A carriage of 25 kg runs along a beam at up to 1.25 m/s. One piece on it has to meet the shock absorbers at both ends of travel and also trip the limit switches.

- It hangs from a plate whose underside is 38 mm above the beam's top face. Two M5 screws come down through the plate, 9 mm either side of the piece's middle along the travel.
- The absorbers' buttons are 12 mm across, centred 12.5 mm above the beam and 16 mm from its back face. Their stroke is 12 mm.
- The inductive switches lie flush in the beam's top, 5 mm wide, centred 14.5 mm from the back face. They respond surely up to 1.2 mm. The block's leading edge reaches each switch's eye 30 mm before the stop, and the switch must stay covered from there to the stop, because the drive is held to creep speed only while it is.
- The piece's middle is 16 mm from the back face.
- 300 a year, indoors.

One block can do both jobs if it's steel, which inductive switches see best. I mill it from free-cutting steel and zinc-plate it.

It's 37.2 mm high, so it ends 0.8 mm above the beam, inside the switches' sure 1.2 mm. Across the beam it's 24 mm wide and covers both the 12 mm buttons and the switches.

The switches set the length. Each must stay covered over the last 30 mm, and 32 mm along the travel does that with 2 mm to spare, so the block mustn't get shorter.

The stop loads the screws. The carriage brings ½ × 25 × 1.25² = 19.5 J, over 12 mm a mean force of 1,630 N. It acts 25.5 mm below the plate and tips the block with 42 N m. With 32 mm along the travel, the far screw sits 25 mm from the tipping edge and takes about 1,540 N, which an M5 carries easily. Blind threads 13 mm deep leave the lower face whole for the switches.

CAD program (build123d, mm):

```python
"""Striker. The origin is the middle of its lower face, 0.8 above the beam; x runs across the beam, y along the travel, z up to the plate."""

import math
from types import SimpleNamespace as Sizes
from build123d import *

PITCH = {3: 0.5, 4: 0.7, 5: 0.8, 6: 1, 8: 1.25, 10: 1, 14: 1.5, 16: 1.5, 20: 1}  # fine from M10 up
TAP_RUN_OUT = 3  # pitches of drilled hole under a blind thread
Y_CLAMP = Sizes(width=38, top=67, tension=62.3, lock=-11, press=9)
BELT_5M = Sizes(pitch=5, back=1, land=0.57, tooth=2.06, tooth_r=1.49, groove=2.16, groove_r=1.56, tip_r=0.48)  # HTD 5M
BEARING_6004 = Sizes(name="6004", bore=20, d=42, width=12, ring=27, shim=28, groove=44.5, groove_width=1.85, clip=1.75)  # groove DIN 472
YA = Sizes(name="Y", length=1126, width=160, top=52, side=62, crown=67, rails=(-50, 50), slots=(-72, -36, 36, 72), ports=(-60, -24, 24, 60),
           belt=BELT_5M, belt_at=0, belt_width=30, teeth=25, core=24, channel=44, clamp=Y_CLAMP, pocket=35, pocket_low=9, pocket_r=5.8,
           bearing=BEARING_6004, shoulder=36, flange=(24.5, 24.5), flange_screw=4, flange_deep=11,
           cap_width=54, cap_seat=59, cap_height=10.5, cap_crown=200, pegs=((14, -21.5), (14, 21.5)), housings=(82, 70))
SWITCH_GAP = 0.8  # the inductive switches are sure to 1.2
Y_BUFFER = Sizes(at=16, height=12.5, thread=14, length=67, stroke=12, button=12, button_length=6, nut=(19, 6))  # shock absorber M14 x 1.5
STRIKER = Sizes(at=-21, length=32, width=24, middle=Y_BUFFER.at, screws=9)
CARRIER = Sizes(top=128, thick=10, back=-121, start=-73, step=22, end=110, waist=24, screws=(-60, 0, 90))
STRIKER_HEIGHT = CARRIER.top - CARRIER.thick - YA.width / 2 - SWITCH_GAP
PX = (1, 0, 0)
PY = (0, 1, 0)
UP = (0, 0, 1)
BOTH = (-1, 1)
CUT = Mode.SUBTRACT
HANGING = (Align.CENTER, Align.CENTER, Align.MAX)


def outline(corners):
    """A face from corners (x, y), or (x, y, radius) where the corner is rounded."""
    ends = []
    for before, (x, y, *radius), after in zip(corners[-1:] + corners[:-1], corners, corners[1:] + corners[:1]):
        here = Vector(x, y)
        if radius:
            a, b = (Vector(*before[:2]) - here).normalized(), (Vector(*after[:2]) - here).normalized()
            half = math.acos(a.dot(b)) / 2
            leg, rise = radius[0] / math.tan(half), radius[0] / math.sin(half) - radius[0]
            ends.append((here + a * leg, here + (a + b).normalized() * rise, here + b * leg))
        else:
            ends.append((here,))
    edges = []
    for corner, following in zip(ends, ends[1:] + ends[:1]):
        if len(corner) == 3:
            edges.append(Edge.make_three_point_arc(*corner))
        if (following[0] - corner[-1]).length > 1e-6:
            edges.append(Edge.make_line(corner[-1], following[0]))
    face = Face(Wire(edges))
    return face if face.normal_at().Z > 0 else -face


def oblong(x0, x1, y0, y1, *radius):
    return [(x0, y0, *radius), (x1, y0, *radius), (x1, y1, *radius), (x0, y1, *radius)]


def centred(length, width, *radius):
    return oblong(-length / 2, length / 2, -width / 2, width / 2, *radius)


ACROSS = {"x": Plane.YZ, "y": Plane.XZ, "z": Plane.XY}  # sketch axes: (y, z), (x, z), (x, y)


def prism(section, start, end, axis="z", mode=Mode.ADD):
    """Extrudes corners or a sketch along an axis."""
    section = outline(section) if isinstance(section, list) else section
    along = Vector({"x": PX, "y": PY, "z": UP}[axis])
    extrude(Pos(along * start) * (ACROSS[axis] * section), amount=end - start, dir=along, mode=mode)


def facing(way, points):
    return [Plane(origin=point, z_dir=way).location for point in points]


def holes(way, points, d, depth, lead=0):
    """Holes into a face that looks along way."""
    with Locations(*facing(way, points)):
        Cylinder(d / 2, depth, align=HANGING, mode=CUT)
        if lead:
            Cone(d / 2, d / 2 + lead, lead, align=HANGING, mode=CUT)


def tapped(way, points, size, depth, through=False):
    holes(way, points, size, depth)
    if not through:
        holes(way, points, round(size - PITCH[size], 1), depth + TAP_RUN_OUT * PITCH[size])


with BuildPart() as striker:
    prism(centred(STRIKER.width, STRIKER.length, 2), 0, STRIKER_HEIGHT)
    tapped(UP, [(0, s * STRIKER.screws, STRIKER_HEIGHT) for s in BOTH], 5, 13)

result = striker.part
```
